- One sheet of the three-limb iron core of a 60 Hz voltage transformer. Sheets are stacked with their open ends alternately up and down, each closed by a straight strip of 350 x 50 mm.
- Datum: the middle limb's centre line. Three coils stand at 150 mm pitch, 134 mm in diameter, with a round bore of 72 mm; with their end plates they are 149 mm long.
- The stack has 98 sheets and is 51 mm thick.
- Each phase has 80 turns at 57.7 V; flux density at most 1.3 T.
- Bolts in insulating sleeves of 11 mm pass through the yoke's middle, in line with each limb.
- Largest press: 100 tonnes. Runs in oil.
- 29,400 a year.

The stack is 51 mm thick, and with limbs 50 mm wide its diagonal is 71.4 mm, which just enters the 72 mm bore. With 49 mm of bare iron the flux density is 57.7 / (4.44 × 60 × 80 × 0.00245) = 1.11 T.

Flux runs along the limbs and then across into the yoke of the same sheet, so a grain direction would help only half of the path. I use non-oriented M400-50A, 0.5 mm thick. The yoke is also 50 mm wide, and the limbs are 150 mm long, 1 mm more than the coils. The bolt holes are 11.2 mm.

This quantity pays for a die. The cut edge is about 1,800 mm, so at 350 MPa in shear it needs some 32 tonnes. Annealing then removes the stress from stamping, and a phosphate coat insulates the faces and cut edges.

The model, in FreeCAD:

```python
"""E lamination."""

import FreeCAD as App
import Part
from FreeCAD import Vector

SLEEVE_D = 11
PHASE = 150
LIMB = 50
CORE_WINDOW = 150
LAMINATION = 0.5
CORE_L = 2 * PHASE + LIMB

LIMBS = [(-PHASE, 0), (0, 0), (PHASE, 0)]


def yoke(t):
    plate = Part.makeBox(CORE_L, LIMB, t, Vector(-CORE_L / 2, -LIMB / 2, 0))
    holes = [
        Part.makeCylinder((SLEEVE_D + 0.2) / 2, t + 2, Vector(x, y, -1))
        for x, y in LIMBS
    ]
    return plate.cut(holes)


limbs = [
    Part.makeBox(LIMB, CORE_WINDOW, LAMINATION, Vector(x - LIMB / 2, LIMB / 2, 0))
    for x, _ in LIMBS
]

result = yoke(LAMINATION).fuse(limbs).removeSplitter()
Part.show(result)
```
